Behind a 250 x 120 mm opening in the rear of a guided vehicle sits switchgear that needs air, and a fitter must reach it now and then. The wall there is 1.5 mm steel, curved about an upright axis to an outer radius of 700 mm, with M4 threads 134 mm to the side and 45 mm up and down from the opening's centre. Design what closes the opening from outside: switches begin 150 mm to either side of that centre and a red strip 78 mm below it, fingers must stay out, and the output is 200 vehicles a year.

The closure lies on the wall's outer face, so it takes the same curve, with an inner radius of 700 mm. It is cut from 1.5 mm DC01 with all its holes in the flat, then rolled and powder-coated. Rolling needs no tool of its own, which suits 200 a year.

It is 284 mm wide and 136 mm high, a lap of 17 mm at the sides and 8 mm above and below. The wider side laps hold the four screws, 9 mm outside the opening. The side edges keep 8 mm from the switches. Corners are rounded to 6 mm.

Two rows of 15 upright slots let warm air out. Each is 5 mm wide and 30 mm high, too narrow for a finger, and together they open about 43 cm². Four M4 screws in 4.5 mm holes hold the cover, so a fitter needs one key.

CAD program (CadQuery, mm):

```python
"""Service cover. Rolled to the nose, the curved wall at the vehicle's end. Air for the switchgear comes up through the frame and leaves by its slots.

Z is up. The origin is on the axis of the curve, level with the opening's centre; one side edge lies at y = 0, and the opening's centre is 11.7 degrees round from +X toward +Y."""

from math import asin, cos, degrees, radians, sin
import cadquery as cq

SKIN = 1.5
NOSE_R = 700
SERVICE_W, SERVICE_H, SERVICE_LAP = 250, 120, (17, 8)  # the opening to switchgear and plugs in the rear nose, and how far its cover laps it
SERVICE_SCREWS, COVER_R, VENT, VENT_YS, VENT_UP = (134, 45), 6, (5, 30), range(-105, 106, 15), 32
CLEAR = {3: 3.4, 4: 4.5, 5: 5.5, 6: 6.6, 8: 9, 10: 11}  # ISO 273 medium
COVER_H, COVER_ANGLE = SERVICE_H + 2 * SERVICE_LAP[1], degrees(asin((SERVICE_W / 2 + SERVICE_LAP[0]) / NOSE_R))


def polar(r, angle):
    return (r * cos(radians(angle)), r * sin(radians(angle)))


def corners(x, y):
    return [(i * x, j * y) for i in (-1, 1) for j in (-1, 1)]


def facing(x, y, z, angle):
    """A place on an upright face: its Z points out at that angle, its Y up."""
    return cq.Location(cq.Plane((x, y, z), xDir=(*polar(1, angle + 90), 0), normal=(*polar(1, angle), 0)))


def on_nose(y, z):
    """A place on the cover's inner face, y across and z up from the opening's centre."""
    angle = COVER_ANGLE + degrees(asin(y / NOSE_R))
    return facing(*polar(NOSE_R, angle), z, angle)


SERVICE_HOLES = [on_nose(y, z) for y, z in corners(*SERVICE_SCREWS)]
VENTS = [on_nose(y, s * VENT_UP) for y in VENT_YS for s in (-1, 1)]

slot = cq.Workplane("XY").slot2D(VENT[1], VENT[0], 90).extrude(4, both=True).val()
screw = cq.Workplane("XY").circle(CLEAR[4] / 2).extrude(3, both=True).val()
vents = cq.Workplane("XY").pushPoints(VENTS).eachpoint(lambda loc: slot.moved(loc))
screws = cq.Workplane("XY").pushPoints(SERVICE_HOLES).eachpoint(lambda loc: screw.moved(loc))

result = (
    cq.Workplane("XZ")
    .moveTo(NOSE_R + SKIN / 2, 0)
    .rect(SKIN, COVER_H)
    .revolve(2 * COVER_ANGLE, (0, 0, 0), (0, 1, 0))
    .edges()
    .filter(lambda e: e.Length() < 2 * SKIN)
    .fillet(COVER_R)
    .cut(vents)
    .cut(screws)
)
```
